The base carries a studio microphone's chassis and receives its cable plug. Heights run from its plug end.

- Plug: Ø19.5 pilot, then an M22 × 1 ring nut needing 8 mm of thread; Ø16 nose with a 3 × 0.8 key at 90°.
- Contact carrier: Ø15.9 × 6, upper face at 24, held by an M2 set screw at 90°, height 21. Its soldered joints fill Ø11.5 above it.
- Housing sleeve: seat Ø25.5 from about 17 upwards, M2 radial screws at 0, 120 and 240°, height 21.
- Two rails at 0 and 180°: feet 9.5 wide, outer faces 11 from the axis, lower ends at 27.7. Each rail's step rests at 33; an M2 countersunk screw enters at 30.2.
- An M1.6 earth screw from above, 11 from the axis at 112°.

A hard push on the bare microphone puts some 480 N on each rail screw. Indoor use; 300 a year.

The base must be threaded, stiff and easy to cut, so it is turned from C360 brass and plated, plug thread included.

Outside, a Ø19.5 spigot leads to 9 mm of M22 × 1. A Ø20 relief, 2 mm long, lets the threading tool run out before the Ø25.5 sleeve seat. Inside, the Ø16 socket ends at height 24 in a shoulder round a Ø13 throat. The carrier bears on that shoulder when the plug is pushed in, and the joints pass through the throat. The keyway is broached from the open end and runs out just below the carrier, in a Ø18 groove from 16.5 to 18 that is turned first: against solid wall the broach couldn't shed its chips. The groove clears the keyway's corners, which reach Ø17.9, and leaves 1 mm of wall to the Ø20 relief.

The top is milled away at 27.5 except for two ears, 9.5 wide and 1.75 thick at the crown. They stand outside the rail feet and carry the rails' steps at 33. Counting the countersink's cone, a rail screw bears on 3 × 0.8 + 2 × 0.7 = 3.8 mm²: 126 MPa, which the brass stands. The countersinks go 0.25 mm deeper than flush, so the sleeve slides over the heads.

CAD program (FreeCAD, mm):

```python
"""Base."""

from math import cos, radians, sin, tan

import FreeCAD as App
import Part
from FreeCAD import Vector

PITCH = {1.6: 0.35, 2: 0.4, 3: 0.5}
CLEAR = {1.6: 1.8, 2: 2.2, 3: 3.2}
SUNK_HEAD = {1.6: 3, 2: 3.8, 3: 5.6}
DEEP_SINK = 0.25  # a countersunk head lies so far under the face where the sleeve slides over it
MOUTH_D = 2.4  # countersink of the open M2 threads
EARTH_THREAD = 3.3
BODY_D = 25.5  # seat of the sleeve; the rails share it
SPIGOT_D, SPIGOT_L = 19.5, 5.5
THREAD_D, THREAD_PITCH, THREAD_TOP, THREAD_CHAMFER = 22, 1, 14.5, 0.7  # M22 x 1, for the plug's ring nut
THREAD_DEPTH, THREAD_ROOT = 0.62, 0.2
RELIEF_D, SEAT_Z, SEAT_CHAMFER, BASE_H, EAR_H = 20, 16.5, 0.4, 27.5, 5.5
RECESS_D, RECESS_DEPTH = 19, 0.2  # round the throat
SOCKET_D, SOCKET_L, THROAT_D = 16, 24, 13
KEY_W, KEY_DEPTH = 3, 0.8  # the keyway guides the plug for 12 before the pins meet it
RUNOUT_D, RUNOUT_W = 18, 1.5  # groove just below the contact carrier, where the keyway's broach sheds its chips
EARTH_CIRCLE = 11
EARTH_AT = 112
BASE_HOLE_Z, SLEEVE_HOLES = 21, (0, 120, 240)  # M2, for the sleeve's screws
LOCK_AT = 90
INSERT_T = 6
RAIL_X = 11
FOOT_SCREW = 2.7
RAIL_W = 9.5

DOWN = Vector(0, 0, -1)


def polar(r, angle):
    return r * cos(radians(angle)), r * sin(radians(angle))


def radial(angle, r, z):
    """A placement on a round face, its z axis pointing outward."""
    return App.Placement(Vector(*polar(r, angle), z), App.Rotation(Vector(0, 0, 1), Vector(*polar(1, angle), 0)))


def profile(points):
    """A face in the XZ plane."""
    return Part.Face(Part.makePolygon([Vector(x, 0, z) for x, z in [*points, points[0]]]))


def tapped(body, place, d, depth):
    """A blind thread, with two pitches of core hole under it."""
    body = body.cut(Part.makeCylinder(d / 2, depth, place, DOWN))
    return body.cut(Part.makeCylinder((d - PITCH[d]) / 2, depth + 2 * PITCH[d], place, DOWN))


def countersunk(body, seat, d, head, depth):
    """A hole with a 90 degree countersink, going in from its seat."""
    hole = Part.makeCylinder(d / 2, depth, Vector(), DOWN)
    tool = hole.fuse(Part.makeCone(head / 2, 0, head / 2, Vector(), DOWN))
    tool.Placement = seat
    return body.cut(tool)


def sunk(body, seat, d, depth, sink):
    """A clearance hole for a countersunk screw."""
    return countersunk(body, seat, CLEAR[d], SUNK_HEAD[d] + 2 * sink, depth)


BASE_OUTSIDE = [(SPIGOT_D / 2, 0), (SPIGOT_D / 2, SPIGOT_L), (THREAD_D / 2 - THREAD_CHAMFER, SPIGOT_L),
                (THREAD_D / 2, SPIGOT_L + THREAD_CHAMFER), (THREAD_D / 2, THREAD_TOP), (RELIEF_D / 2, THREAD_TOP),
                (RELIEF_D / 2, SEAT_Z), (BODY_D / 2 - SEAT_CHAMFER, SEAT_Z), (BODY_D / 2, SEAT_Z + SEAT_CHAMFER), (BODY_D / 2, BASE_H + EAR_H)]
BASE_INSIDE = [(SOCKET_D / 2, 0), (SOCKET_D / 2, SOCKET_L - INSERT_T - RUNOUT_W), (RUNOUT_D / 2, SOCKET_L - INSERT_T - RUNOUT_W),
               (RUNOUT_D / 2, SOCKET_L - INSERT_T), (SOCKET_D / 2, SOCKET_L - INSERT_T), (SOCKET_D / 2, SOCKET_L),
               (THROAT_D / 2, SOCKET_L), (THROAT_D / 2, BASE_H + EAR_H)]
FOOT_SEATS = [radial(a, BODY_D / 2, BASE_H + FOOT_SCREW) for a in (0, 180)]
BASE_SEATS = [radial(a, BODY_D / 2, BASE_HOLE_Z) for a in (*SLEEVE_HOLES, LOCK_AT)]
EARTH_SEAT = Vector(*polar(EARTH_CIRCLE, EARTH_AT), BASE_H)


def thread_turn():
    """One turn of the plug thread's 60 degree groove."""
    r, depth = THREAD_D / 2 - THREAD_DEPTH, THREAD_DEPTH + 0.05
    half = THREAD_ROOT / 2 + depth * tan(radians(30))
    section = profile([(r, -THREAD_ROOT / 2), (r + depth, -half), (r + depth, half), (r, THREAD_ROOT / 2)])
    helix = Part.Wire(Part.makeHelix(THREAD_PITCH, THREAD_PITCH, r).Edges)
    return helix.makePipeShell([section.OuterWire], True, True)


groove = thread_turn()
base = profile([*BASE_OUTSIDE, *BASE_INSIDE[::-1]]).revolve(Vector(0, 0, 0), Vector(0, 0, 1), 360)
for k in range(-1, round((THREAD_TOP - SPIGOT_L) / THREAD_PITCH) + 1):  # the plug thread, which lies bare
    base = base.cut(groove.translated(Vector(0, 0, SPIGOT_L + k * THREAD_PITCH)))

# all but the two ears
between = Part.makeBox(2 * RAIL_X, 2 * BODY_D, EAR_H, Vector(-RAIL_X, -BODY_D, BASE_H))
beside = [
    Part.makeBox(2 * BODY_D, BODY_D, EAR_H, Vector(-BODY_D, y, BASE_H))
    for y in (-RAIL_W / 2 - BODY_D, RAIL_W / 2)
]
base = base.cut(between.multiFuse(beside).removeSplitter())

base = base.cut(Part.makeCylinder(RECESS_D / 2, RECESS_DEPTH, Vector(0, 0, BASE_H), DOWN))
keyway = Part.makeBox(
    KEY_W, 2 * KEY_DEPTH, SOCKET_L - INSERT_T - RUNOUT_W / 2,  # ends within the groove
    Vector(-KEY_W / 2, SOCKET_D / 2 - KEY_DEPTH, 0),
)
base = base.cut(keyway)
for seat in BASE_SEATS:
    base = countersunk(base, seat, 2, MOUTH_D, 6)
for seat in FOOT_SEATS:
    base = sunk(base, seat, 2, BODY_D / 2 - RAIL_X + 0.5, DEEP_SINK)
base = tapped(base, EARTH_SEAT, 1.6, EARTH_THREAD)

result = base
Part.show(result)
```
